An upright plate closes the front of a firefighting robot's welded hull, between sides 620 mm apart, and rises 235 mm from the floor; heights here are from the floor's top, widths from the middle. Outside it carries a 150 × 120 mm box beam with 6 mm walls, centred 167 mm up, and a 10 mm platform centred 232 mm up, through which a water cannon puts in 3.0 kN m, nose upward, and towing 10 kN; a cross rib is welded inside, level with the beam's lower wall at 110 mm. Two M32 cable sockets, held by nuts, pass through at ±240 mm and 35 mm up, and two M8 screws from pipe brackets inside go in at ±194 mm and 215 mm up, on 30 hulls a year that work in mud and water.

The cannon's moment arrives as a pair of forces at the platform and the beam's lower wall, 122 mm apart: 3.0 / 0.122 = 25 kN. Over the wall's 150 × 6 mm that is 27 MPa. The rib backs the plate where the beam pulls, so 8 mm of S355 is enough, and it welds well to the rest of the hull.

The blank is a plain rectangle, 620 × 235 mm, laser-cut. Eight millimetres also gives the M8 screws a full diameter of thread, so the pipe brackets need no nuts on the outside. These two holes are drilled and tapped in a jig. The socket holes are 32.5 mm and plain, because nuts hold the sockets.

The model, in CadQuery:

```python
"""Hull front. Y is the height above the ground, and the floor's top lies at Y = 125. Z runs outward from the plate's inner face."""

import cadquery as cq

HULL_X = 320
HULL_BOTTOM = 120
HULL_TOP = 360
HULL_SIDE = 10
HULL_END = 8
HULL_FLOOR = 5
MOTOR_SOCKETS = [(-240, 160), (240, 160)]
COLLECTOR = (300, 200, 76)
FOOT_Z, FOOT_BOLT = 340, 44


def hull_end():
    return (
        cq.Workplane("XY")
        .center(0, (HULL_BOTTOM + HULL_FLOOR + HULL_TOP) / 2)
        .rect(2 * (HULL_X - HULL_SIDE), HULL_TOP - HULL_BOTTOM - HULL_FLOOR)
        .extrude(HULL_END)
        .cut(cq.Workplane("XY").pushPoints(MOTOR_SOCKETS).circle(16.25).extrude(HULL_END))
    )


foot_bolts = (
    cq.Workplane("XY")
    .pushPoints([(side * (COLLECTOR[0] / 2 + FOOT_BOLT), FOOT_Z) for side in (-1, 1)])
    .circle(4)  # M8
    .extrude(HULL_END)
)
plate = hull_end().cut(foot_bolts)

result = plate
```
